When a user frees a pluggable module, something must push it forward at once, or it latches again. One piece does this for both ports of a cage. Millimetres: x from the mouth, y from the centre plane, z from the floor's underside.

- Port centres y = ±7.125, ports 14.0 wide, roof underside z = 9.2.
- Module rear face: x = 47.5 pushed home, 47.35 latched, 0.2 either way.
- Push on a latched module: 11.5 to 22 N.
- Connectors fill the ports up to x = 48 and z = 3.75; only the module's face above them can be reached.
- Roof and walls end at x = 48.55. A rear cover, with its inner faces at x = 48.8 and z = 9.5, backs the piece and gives about 0.18. The bend between these faces, of 0.3 inside radius, is cut away from y = 6.55 to 10.25 on either side, so a post there can reach into the corner.
- A tab on the centre plane, 0.25 thick and 2.4 high, centred at z = 3.6, passes rearward and can carry the piece.
- 100 swaps, no rust.
- 500,000 pieces a year.

Between the cage's end and the cover there is room for exactly one 0.25 mm sheet, so the spring is a flat frame with leaves bent forward. A slotted stile hangs on the tab. A rail low down joins it to a post behind each port.

Each post carries two leaves back to back, so their bending moments balance and the cover takes the thrust. The leaves are centred at z = 6.6 and stay above the connector. They taper from 5 to 1 mm to bend evenly.

Bent 20.5 degrees, their tips stand at x = 46.62. A module pushed home moves them 0.88, of which the cover gives 0.18. The strain is about 0.25 x 0.70 / 5.5² = 0.58%, which hard 301 stainless survives; a module 0.2 longer may leave a small set. I expect about 17 N on a latched module, to be tested. Since 0.1 mm at the tips is worth about 2.4 N, their position is gauged.

The piece is stamped in a progressive die, with 1 mm inside radii and the leaves bent across the grain.

CAD program (CadQuery, mm):

```python
"""Kick-out spring."""

from math import cos, radians, sin, tan
import cadquery as cq

T = 0.25
SPRING_R = 1
END_PLAY = 0.1
PORT_W, PORT_H, PORT_L = 14, 8.95, 48.8
PITCH = PORT_W + T
HEIGHT = PORT_H + 2 * T
SIDES = (-1, 1)
PORTS = [side * PITCH / 2 for side in SIDES]
SHELL_L = PORT_L - T
LEAF_ROOT, LEAF_ARM, LEAF_SLOPE, LEAF_TIP = 0.8, 5.5, 20.5, 0.5
LEAF_Z, LEAF_W, LEAF_TIP_W, LEAF_TAPER = 6.6, 5, 1, (0.3, 5.2)  # taper: from, to along the arm; above the connector
POST_W, STILE_W, STILE_TOP, RAIL_Z, RAIL_H = 0.9, 1.2, 5.4, 1.2, 1.1
SLOT_W = 0.45
REAR_SLOT_Z = 3.6
REAR_TAB_W = 2.4


def strip():
    """Bent strip of the leaf, at full height."""
    slope = radians(LEAF_SLOPE)
    knee_y = LEAF_ROOT
    ankle_x, ankle_y = -LEAF_ARM * sin(slope), LEAF_ROOT + LEAF_ARM * cos(slope)
    miter = T / 2 * tan(slope / 2)

    # Corners of the two faces, from root to tip
    front = [(0, 0), (0, knee_y + miter), (ankle_x, ankle_y + miter), (ankle_x, ankle_y + LEAF_TIP)]
    back = [(-T, 0), (-T, knee_y - miter), (ankle_x - T, ankle_y - miter), (ankle_x - T, ankle_y + LEAF_TIP)]

    def corner(point):
        return cq.selectors.NearestToPointSelector((*point, HEIGHT / 2))

    return (
        cq.Workplane("XY")
        .polyline(front + back[::-1])
        .close()
        .extrude(HEIGHT)
        .edges(corner(back[1]) + corner(front[2]))
        .fillet(SPRING_R)
        .edges(corner(front[1]) + corner(back[2]))
        .fillet(SPRING_R + T)
    )


def leaf():
    """Tapered kick-out leaf, from the middle of its post toward y."""
    slope = radians(LEAF_SLOPE)
    knee = cq.Plane(
        origin=(-T / 2, LEAF_ROOT, LEAF_Z),
        xDir=(-sin(slope), cos(slope), 0),
        normal=(cos(slope), sin(slope), 0),
    )
    edge = [(-LEAF_ARM, LEAF_W / 2), (LEAF_TAPER[0], LEAF_W / 2), (LEAF_TAPER[1], LEAF_TIP_W / 2), (2 * LEAF_ARM, LEAF_TIP_W / 2)]
    taper = (
        cq.Workplane(knee)
        .polyline([(u, -v) for u, v in edge] + edge[::-1])
        .close()
        .extrude(LEAF_ARM, both=True)
    )
    return strip().intersect(taper)


# Rail, with a slotted stile for the tab on the centre plane, and two posts that end behind the roof
spring = (
    cq.Workplane("YZ", origin=(SHELL_L, 0, RAIL_Z))
    .rect(PITCH, RAIL_H, centered=(True, False))
    .extrude(T)
    .moveTo(0, 0)
    .rect(STILE_W, STILE_TOP - RAIL_Z, centered=(True, False))
    .extrude(T)
    .pushPoints([(port, 0) for port in PORTS])
    .rect(POST_W, HEIGHT - RAIL_Z, centered=(True, False))
    .extrude(T)
)
slot = (
    cq.Workplane("YZ", origin=(SHELL_L, 0, REAR_SLOT_Z))
    .rect(SLOT_W, REAR_TAB_W + END_PLAY)
    .extrude(T)
)
spring = spring.cut(slot)

# A pair of leaves on each post
for port in PORTS:
    spring = spring.union(leaf().translate((PORT_L, port, 0)))
    spring = spring.union(leaf().mirror("XZ").translate((PORT_L, port, 0)))

result = spring
```
